The hub of a cargo drone is built from two thin aluminium decks, 2.28 mm below and 2.66 mm above, whose facing sides are 64 mm apart. In flight the upper deck is squeezed in its own plane and wants to buckle, so it must be tied to the lower one at ten points, each good for about 250 N of push or pull. Both decks have 4.5 mm holes there, and M4 screws reach up to 7.7 mm in from either side. The four innermost ties stand with their axes 10 mm from the edge of a live copper ring. We need 600 a year.

The tie has to work both ways, so it is a post with a thread in each end, not a loose spacer on a long screw. It is turned from 6061 bar to 64 mm, the gap between the decks; its square ends set the decks' distance at that point.

Each end is tapped M4, 9 mm deep, which takes the 7.7 mm of screw without bottoming. The pilot runs 2.1 mm further for the tap's lead. That leaves solid metal in the middle.

The diameter is 7.9 mm. Round the thread that leaves about 36 mm² of metal, and 250 N gives only 7 MPa, so strength doesn't ask for more. A slim post also leaves 6 mm of air to the copper ring. There are no flats or shoulders: the part is faced, drilled and tapped at both ends.

The part in CadQuery (millimetres):

```python
"""Deck post."""

import cadquery as cq

deck_gap = 64
post_d = 7.9
post_thread = 9
pitch = {3: 0.5, 4: 0.7, 5: 0.8, 6: 1, 8: 1.25, 12: 1.75, 16: 1.5}


def blind_thread(body, face, d, depth):
    """A tapped hole whose pilot runs three pitches on."""
    return (
        body.faces(face)
        .workplane(origin=(0, 0, 0))
        .cboreHole(round(d - pitch[d], 1), d, depth, depth + 3 * pitch[d])
    )


post = cq.Workplane("XY").circle(post_d / 2).extrude(deck_gap)
post = blind_thread(post, "<Z", 4, post_thread)
post = blind_thread(post, ">Z", 4, post_thread)

result = post
```
